- A bungee throws the drone into the air by this piece, and must let go by itself as the aircraft overtakes it.
- The bungee ends in a ring of 4 mm wire. It pulls forward with up to 300 N, up to 30° downward.
- Datum: wing leading edge on the centre line, x aft, z up. The piece stands on the centre line, between x 0 and 66.
- Above it is a plywood floor, 4 mm thick, top face at z -87.
- A plywood frame, 4 mm thick, crosses at x 30. Its lower edge is at z -104.3.
- The belly's wearing strip ends at z -121.3. The piece comes out through it, and should stand out no more than 12 mm, since the aircraft lands there.
- Wet grass and grit.
- 20 a year.

All the load lies in one upright plane, so a flat plate does the job. I laser-cut it from 4.76 mm aluminium 6061-T6 and tumble it, so no sharp edge wears the ring.

The throat is 5 mm high for the 4 mm ring and opens aft. While the bungee pulls, the ring sits at the closed front end; once the aircraft overtakes it, the ring slides out. The finger under it is 4.5 mm deep. If the ring catches right at the tip, 150 N of downward pull at 16 mm bends it to 2,400 / 16 = 150 MPa, against a yield of about 275. Its end is rounded by 2 mm.

Two tenons, 14 and 18 mm long, pass through the floor, and a slot straddles the frame, so the pull reaches both. Two 12 mm holes save weight. The finger stands 9.5 mm below the strip and will touch the ground before it, which is one reason to land on soft ground.

CAD program (build123d, mm):

```python
"""Launch hook. Open aft, so that the bungee's ring drops off as the aircraft overtakes it. It straddles the front wing frame and is tenoned into the floor"""

import math
from bisect import bisect
from build123d import *

GLUE = 0.1  # epoxy bond line
PLAY = 0.15
FLOOR_PLY = 4
HULL = [(-560, 8, -68, -58), (-556, 16, -75, -55), (-545, 26, -85, -52), (-530, 35, -96, -49), (-510, 43, -108, -45), (-490, 49, -118, -41),
        (-472, 52, -123, -38), (-405, 60, -125, -26), (-300, 66, -124, -14), (-200, 69, -122, -4), (-80, 70, -119, 7), (50, 70, -117, 13),
        (170, 70, -113, 16), (270, 69, -109, 18), (432, 65, -103, 21), (515, 62, -98, 21), (650, 57, -87, 19), (798, 51, -73, 17),
        (950, 44, -57, 12), (1050, 36, -46, 7), (1115, 26, -38, -6)]
SKID_T = 4
HOOK_X0, HOOK_X1, HOOK_TENONS, HOOK_T = 2, 62, ((8, 22), (38, 56)), 4.76  # for the launching bungee's ring
HOOK_THROAT_X, HOOK_GAP, HOOK_FINGER, HOOK_REACH = 34, 5, 4.5, 16
WING_FRAMES_X = (30, 222)
CRADLE_SECTION_X, CRADLE_INSET = 200, 7.5
FLOOR_Z = -87


def hull_row(x, inset=0.0):
    """Half width, belly and back at x, on smooth curves through HULL, less a wall."""
    rates = [[(v - u) / (b[0] - a[0]) for u, v in zip(a, b)] for a, b in zip(HULL, HULL[1:])]
    slopes = [rates[0], *([2 * p * q / (p + q) if p * q > 0 else 0 for p, q in zip(a, b)] for a, b in zip(rates, rates[1:])), rates[-1]]
    k = min(max(bisect([row[0] for row in HULL], x) - 1, 0), len(HULL) - 2)
    h = HULL[k + 1][0] - HULL[k][0]
    t, row = (x - HULL[k][0]) / h, []
    for a, b, p, q, way in zip(HULL[k][1:], HULL[k + 1][1:], slopes[k][1:], slopes[k + 1][1:], (-1, 1, -1)):
        size = (1 + 2 * t) * (1 - t) ** 2 * a + t * (1 - t) ** 2 * h * p + t * t * (3 - 2 * t) * b + t * t * (t - 1) * h * q
        row.append(size + way * inset * math.hypot(1, p + (q - p) * t))
    return row


skid, under_floor = round(hull_row(HOOK_THROAT_X, -SKID_T)[1], 1), FLOOR_Z - FLOOR_PLY - GLUE
tip, bottom = HOOK_THROAT_X + HOOK_REACH, skid - HOOK_GAP - HOOK_FINGER
with BuildPart() as hook:
    with BuildSketch(Plane.XZ):
        Polygon((HOOK_X0, under_floor), (HOOK_X0, skid), (HOOK_THROAT_X - 8, bottom), (tip, bottom), (tip, skid), (HOOK_X1, skid), (HOOK_X1, under_floor), align=None)
        for x0, x1 in HOOK_TENONS:
            with Locations((x0, FLOOR_Z)):
                Rectangle(x1 - x0, 2 * FLOOR_PLY, align=(Align.MIN, Align.MAX))
            with Locations(((x0 + x1) / 2, (under_floor + skid) / 2)):
                Circle(6, mode=Mode.SUBTRACT)
        with Locations((WING_FRAMES_X[0], hull_row(CRADLE_SECTION_X, CRADLE_INSET - GLUE)[1])):
            Rectangle(FLOOR_PLY + 2 * PLAY, 30, align=(Align.CENTER, Align.MIN), mode=Mode.SUBTRACT)
        with Locations((tip, skid - HOOK_GAP / 2)):
            SlotCenterToCenter(2 * HOOK_REACH, HOOK_GAP, mode=Mode.SUBTRACT)
    extrude(amount=HOOK_T / 2, both=True)
    fillet(hook.edges().filter_by(Axis.Y).filter_by_position(Axis.Z, bottom - 1, skid - HOOK_GAP + 0.1).filter_by_position(Axis.X, tip - 1, tip + 1), 2)

result = hook.part
```
